Somebody reading an indoor electricity meter steps through its display with one push button, which passes the finger's push to a switch behind the front. Measured in mm from the centre of the button's opening, with z forward from the back of the display frame, the opening is 4.1 x 8.8 with 0.9 corners, through the frame from z 0 to 1.6 and through a clear cover whose outer face is at z 3.6. The switch's 3.5 round plunger is centred at x -1, y -1 with its top at z -1.5, and it moves 0.25 at 1.6 N and springs back; behind the frame a side wall stands at x 3.25 and an LED begins at y 5.2. The button must not fall out forward, and 40,000 are needed a year.

A fingertip has to find the button and still move it fully, so its face stands 0.5 mm proud of the clear cover and 0.25 mm proud when pressed. The shaft is 3.7 x 8.4 mm, which leaves 0.2 mm all round in the opening.

A flange 1.2 mm thick sits between plunger and frame with 0.3 mm of play, so the frame never holds the switch down. It overlaps the opening by about 1.5 mm on the left, 0.5 mm on the right and 1 mm below, which keeps the button in. It is shifted 0.5 mm left and down: centred, it would come within 0.2 mm of the side wall and 0.3 mm of the LED.

It is moulded in flame-retardant polycarbonate, in a two-part mould that parts at the flange. A core from behind keeps the walls at 1.2 mm. Its mouth is only 1.3 mm wide, so the 3.5 mm plunger cannot enter and bears on the flange beside it.

CAD program (build123d, mm):

```python
"""Button. Here z 0 is the front of the flange, which at rest lies 0.3 behind the back of the display frame."""

from build123d import *

DEPTH = 64
DRAFT = 0.5
PLATE_Z = 62
BUTTON = (3.7, 8.4)
BUTTON_R = 0.7
BUTTON_PROUD = 0.5
FRAME_T = 1.6
FRAME_Z = PLATE_Z - FRAME_T
FLANGE_AT = (-0.5, -0.5)
FLANGE = (6.2, 9.8)
FLANGE_T = 1.2
KEY_PLAY = 0.3
CUT = Mode.SUBTRACT


def level(root, tip):
    return Plane((0, 0, root), x_dir=(1, 0, 0), z_dir=(0, 0, tip - root))


class Block(BasePartObject):
    """A rectangular boss or pocket, drafted from its root to its tip."""

    def __init__(self, width, height, root, tip, bevel=0, radius=0, mode=Mode.ADD):
        with BuildPart() as block:
            with BuildSketch() as outline:
                Rectangle(width, height)
                if bevel:
                    chamfer(outline.vertices(), bevel)
                if radius:
                    fillet(outline.vertices(), radius)
            extrude(amount=abs(tip - root), taper=DRAFT)
        super().__init__(level(root, tip) * block.part, mode=mode)


top = DEPTH + BUTTON_PROUD - FRAME_Z + KEY_PLAY
with BuildPart() as button:
    Block(*BUTTON, 0, top, radius=BUTTON_R)
    fillet(button.edges().group_by(Axis.Z)[-1], 0.3)
    with Locations(FLANGE_AT):
        Block(*FLANGE, -FLANGE_T, 0, radius=BUTTON_R)
    Block(BUTTON[0] - 2 * FLANGE_T, BUTTON[1] - 2 * FLANGE_T, -FLANGE_T, top - FLANGE_T, mode=CUT)

result = button.part
```
